On the rear post of a school robot the pupils need two places to tie off cords of 2 mm and cable ties 2.5 mm wide, and this part is one such place. It sits on a flat aluminium strip, 2 mm thick and 27 mm wide, over a single 3.7 mm hole for a 6-32 button screw whose head is 6.6 mm across; one is mounted along the strip and one across it. Allow for a hand pull of 50 N away from the strip at either end. It is used indoors and two are made a year.

With one screw in the middle, I put a tie-off point at each end, 9 mm from the screw. The block is 30 mm long, 9 mm wide and 12 mm high, on an oval foot 14 mm wide that steadies it on the strip.

Each end has a 6 mm cross hole, which passes the cord or a tie with room to thread it by hand. The roof over the hole is 2 mm thick. A 50 N pull over the 6 mm span bends it by about 38 N mm, and with a section modulus of 6 mm³ that is only some 6 MPa. The base is the weaker place: the same pull, 9 mm from the screw, bends it by 450 N mm. Beside the screw's hole 5.3 mm of the block's width is left, 4 mm thick, so the section modulus is 14 mm³ and the stress some 32 MPa, without counting the wider foot. Printed PA12 breaks at about 45 MPa, so the base holds, but with much less to spare than the roof.

A gap 7.6 mm wide between the ends lets the screw's head down onto a 4 mm base, where it stays clear of the cords. Printing in PA12 powder makes the crossing holes and the gap in one go, with no tool to pay for on two pieces.

The part in FreeCAD (millimetres):

```python
"""Hard point."""

import FreeCAD as App
import Part
from FreeCAD import Vector

RIGHT, LEFT = -1, 1
SIDES = (RIGHT, LEFT)
SMALL_HOLE = 3.7  # clears a 6-32 screw
BUTTON_D = 6.6
HARD_POINT_L, HARD_POINT_W, HARD_POINT_H, HARD_POINT_BASE = 30, 9, 12, 4


def make_hard_point():
    """Connector block with two cross holes, on an oval foot."""
    r = (HARD_POINT_W + 5) / 2
    x = HARD_POINT_L / 2 - r
    outline = Part.Wire([
        Part.LineSegment(Vector(-x, -r, 0), Vector(x, -r, 0)).toShape(),
        Part.Arc(Vector(x, -r, 0), Vector(x + r, 0, 0), Vector(x, r, 0)).toShape(),
        Part.LineSegment(Vector(x, r, 0), Vector(-x, r, 0)).toShape(),
        Part.Arc(Vector(-x, r, 0), Vector(-x - r, 0, 0), Vector(-x, -r, 0)).toShape(),
    ])
    foot = Part.Face(outline).extrude(Vector(0, 0, 2))
    block = Part.makeBox(HARD_POINT_L, HARD_POINT_W, HARD_POINT_H,
                         Vector(-HARD_POINT_L / 2, -HARD_POINT_W / 2, 0))
    block = foot.fuse(block).removeSplitter()

    gap = BUTTON_D + 1
    cuts = [Part.makeBox(gap, HARD_POINT_W, HARD_POINT_H,
                         Vector(-gap / 2, -HARD_POINT_W / 2, HARD_POINT_BASE))]
    for s in SIDES:
        cuts.append(Part.makeCylinder(3, HARD_POINT_W, Vector(s * 9, -HARD_POINT_W / 2, 7),
                                      Vector(0, 1, 0)))
    cuts.append(Part.makeCylinder(SMALL_HOLE / 2, HARD_POINT_BASE))
    for c in cuts:
        block = block.cut(c)
    return block.removeSplitter()


result = make_hard_point()
Part.show(result)
```
